- Holds one kingpin at the end of a robot's steered axle beam. Every wheel has one above and one below.
- Datum: the kingpin's axis and the wheel's axis.
- The beam is two upright plates, 80 apart inside, which end 38 inboard of the kingpin and 81 from the wheel's axis in height.
- The kingpin has a 24 spigot and a 56 flange. The flange seats 81.5 from the wheel's axis, on a 0.5 shim, with three M6 screws on a 42 circle.
- The wheel's knuckle swings beneath, its end face 67 from the wheel's axis.
- Worst load, one wheel on a kerb at three times the 1.83 kN it bears with the load off-centre: 5.5 kN along the pin, away from the knuckle.
- Upper and lower pins must line up.
- Mud and salt; 1,200 a year.

The ear is a short cantilever with 14 of height to live in. A 12 plate of S355 leaves 2 over the knuckle. At the beam's end it is 80 wide, so the kerb load gives 5,500 × 38/(80 × 12²/6) = 109 MPa, against 355.

The outline is cut by laser. A nose of radius 32 goes round the pin and leaves 4 beyond its flange. The flanks widen to the full 80, and a straight tail runs 62 further in between the beam's plates. That gives long welds on both sides and spreads the bending into the beam.

Welding would pull a finished bore out of line. So the 24 seats are reamed in line through both ears in the welded beam, and the M6 holes are tapped then too. Upper and lower ears are the same piece.

The part in CadQuery (millimetres):

```python
"""Axle ear, about the kingpin's axis; +x points away from the beam. On the upper ear, z = 0 is the underside, 69 above the wheel's axis."""

from math import atan2, cos, sin
import cadquery as cq

KINGPIN_X = 300
BEAM_Y = 40
BEAM_END = 262
EAR_T = 12
EAR_R = 32
KINGPIN_SPIGOT = 24
KINGPIN_PCD = 42


def lobe(base, reach, r, tail):
    """A lug: a nose of radius r round the origin, whose flanks run to a base that lies reach behind it."""
    slant = atan2(base / 2, -reach) - atan2((reach ** 2 + base ** 2 / 4 - r ** 2) ** 0.5, r)
    u, v = r * cos(slant), r * sin(slant)
    return (
        cq.Workplane("XY")
        .moveTo(u, v)
        .lineTo(-reach, base / 2)
        .lineTo(-reach - tail, base / 2)
        .lineTo(-reach - tail, -base / 2)
        .lineTo(-reach, -base / 2)
        .lineTo(u, -v)
        .threePointArc((r, 0), (u, v))
        .close()
    )


ear = (
    lobe(2 * BEAM_Y, KINGPIN_X - BEAM_END, EAR_R, 62)
    .extrude(EAR_T)
    .faces(">Z")
    .workplane(origin=(0, 0, 0))
    .hole(KINGPIN_SPIGOT)
    .faces(">Z")
    .workplane(origin=(0, 0, 0))
    .polarArray(KINGPIN_PCD / 2, 0, 360, 3)
    .hole(6)
)

result = ear
```
